- Job: support a stub pipe that screws into a plastic block, so that a knock on the fitting at its free end doesn't break the thread.
- Datum: the centreline of a slotted rail, on its underside. The rail is 45 mm wide and its slot takes M8 nuts.
- The pipe crosses under the rail at right angles, with its axis 107 mm below. Its outside is 21 mm.
- The pipe is bare from 67 mm inboard of the datum to 28 mm outboard.
- It is screwed into the block from outside, after this part is in place.
- A 100 N knock on the end fitting puts about 300 N on this part, in any direction square to the pipe.
- The rail screws should stay reachable from below with a 6 mm key.
- Crop spray and dew.
- 40 a year, for left and right.

The pipe has to turn and advance as it is screwed in, so it needs a closed round hole: 22.5 mm, with 0.8 mm of room all round. Normally the pipe hangs free, and the hole catches it when it is knocked.

An L of 6.35 mm 5052 sheet, laser-cut and folded once, reaches down from the rail. The leg is 54 mm wide and stands square to the pipe. A sideways 300 N at 107 mm is 32 N m in the leg's own plane, where the modulus is 3,086 mm³, so the stress is 10 MPa. Downward, 300 N bends the foot 24 mm from its screws: 7.2 N m over the 242 mm³ left beside the holes, or 30 MPa, against a yield of about 190 MPa.

The sideways moment also tries to peel off the foot. Two screws along the rail, 17 mm either side of the pipe, resist it, where a single one would let the hanger swivel. This moment sets the sheet's thickness. The foot pivots on one end, 44 mm from the farther screw, which puts 730 N there; with the leg 24 mm out, that is 17.5 N m beside one hole. In 3.04 mm sheet only 28 mm³ would carry it, at about 630 MPa, and a sideways knock would bend the foot. In 6.35 mm sheet 121 mm³ carry it, at 145 MPa. Sheet this thick can crack in a tight fold, so the bend's inner radius is 10 mm, which leaves the screw heads 4 mm of room. The screws are M8 x 16. At their spacing a 6 mm key still passes the pipe with 3 mm to spare. The part is symmetrical, so one shape serves both sides.

The model, in OpenSCAD:

```openscad
// Pipe hanger. Hangs under the slotted rail, about the rail's middle; the stub pipe passes through its leg, which keeps knocks off the thread in the plastic block.

$fn = 96;

SHEET = 6.35;  // a sideways knock would bend a 3.04 foot
BEND_R = 10;  // sheet this thick can crack in a tighter fold
CLEAR = 9;  // M8
PROFILE = 45;
DECK_H = 320;
DECK_TOP_H = DECK_H + 2 * PROFILE;
DECK_RAIL_H = DECK_TOP_H - PROFILE;
LINE_H = 258;
HANGER_W = 54;
HANGER_FOOT = 24;
HANGER_TOE = 18;
HANGER_SCREW = 17;
HANGER_HOLE = 22.5;

MID = SHEET / 2;
CARRIER_DROP = DECK_RAIL_H - LINE_H;  // from the rail's underside to the pipe's axis
eps = 1;

function arc(c, r, from, to, n = $fn / 4) =
    [for (i = [0:n]) let (a = from + (to - from) * i / n) c + r * [cos(a), sin(a)]];

// The section of the strip: the foot along the top, the leg down from it, with the brake's radius at the corner.
module bent_strip() {
    outer = -HANGER_FOOT - MID;
    bottom = -CARRIER_DROP - HANGER_HOLE;
    bend = [outer + SHEET + BEND_R, -SHEET - BEND_R];
    polygon(concat(
        [[HANGER_TOE, 0]],
        arc(bend, BEND_R + SHEET, 90, 180),
        [[outer, bottom], [outer + SHEET, bottom]],
        arc(bend, BEND_R, 180, 90),
        [[HANGER_TOE, -SHEET]]
    ));
}

difference() {
    rotate([90, 0, 0])
        linear_extrude(HANGER_W, center = true)
            bent_strip();
    for (y = [-HANGER_SCREW, HANGER_SCREW])
        translate([0, y, -SHEET - eps])
            cylinder(d = CLEAR, h = SHEET + 2 * eps);
    translate([-HANGER_FOOT, 0, -CARRIER_DROP])
        rotate([0, 90, 0])
            cylinder(d = HANGER_HOLE, h = SHEET + 2 * eps, center = true);
}
```
